- Closes the hollow foot of a robot arm from below and carries its supply socket.
- Seat: a ledge facing down, Ø101 inside, in a hollow of Ø106.2. Three M3 threads on Ø92, at 90°, 210° and 330°, in ribs 10 wide that lie flush with the ledge and reach in to Ø85.
- Socket: angled, with a 20 mm threaded neck, a Ø26 flange below and a nut 24 across flats above. Its mouth reaches 20 sideways from the neck, 27 below the plate.
- The cable comes through the foot's wall at −135°. Plug and cable need at least 60 between the socket's mouth and that wall, which is 54 from the centre.
- Load: a hand pushing the plug home.
- Splashes from below; sealant may be used. Yearly need: 2,000.

The plug's room decides the layout. A socket on the centre would have its mouth 20 toward the cable and leave only 34 to the wall. I move the neck 34 the other way, to 45°, and the plug gets 68.

The rest is a flat disc, cut by laser from 1.9 mm aluminium sheet. At Ø105 it clears the hollow by 0.6 and overlaps the ledge by 2 all round, which gives the sealant a land. The screw holes lie inside that land, so the ribs' faces are coated too, all round each screw. The neck's hole is Ø20.5. Its edge stays 8.25 inside the rim, and the nut's corners stay clear of the ledge. Three 3.4 mm holes take the screws.

The part in build123d (millimetres):

```python
"""Closing plate."""

import math
from build123d import *

CLEARANCE_HOLE = {2: 2.4, 2.5: 2.9, 3: 3.4, 4: 4.5, 8: 9}
NOTCH_ANGLE = -135
CLOSING_D = 105
CLOSING_T = 1.9
CLOSING_SCREWS = 3
CLOSING_M = 3
CLOSING_PCD = 92
CLOSING_ANGLE = 90
INLET_HOLE = 20
INLET_OFFSET = 34


def polar(r, angle):
    return r * math.cos(math.radians(angle)), r * math.sin(math.radians(angle))


def circle_of(pcd, count, start=0, z=0):
    """Places on a bolt circle."""
    return [Pos(*polar(pcd / 2, start + 360 * k / count), z) for k in range(count)]


INLET_PLACE = Rot(0, 0, NOTCH_ANGLE) * Pos(-INLET_OFFSET, 0, 0)


def closing_holes(z):
    return circle_of(CLOSING_PCD, CLOSING_SCREWS, CLOSING_ANGLE, z)


with BuildPart() as plate:
    with BuildSketch():
        Circle(CLOSING_D / 2)
        with Locations(INLET_PLACE):
            Circle(INLET_HOLE / 2 + 0.25, mode=Mode.SUBTRACT)
        with Locations(*closing_holes(0)):
            Circle(CLEARANCE_HOLE[CLOSING_M] / 2, mode=Mode.SUBTRACT)
    extrude(amount=CLOSING_T)

result = plate.part
```
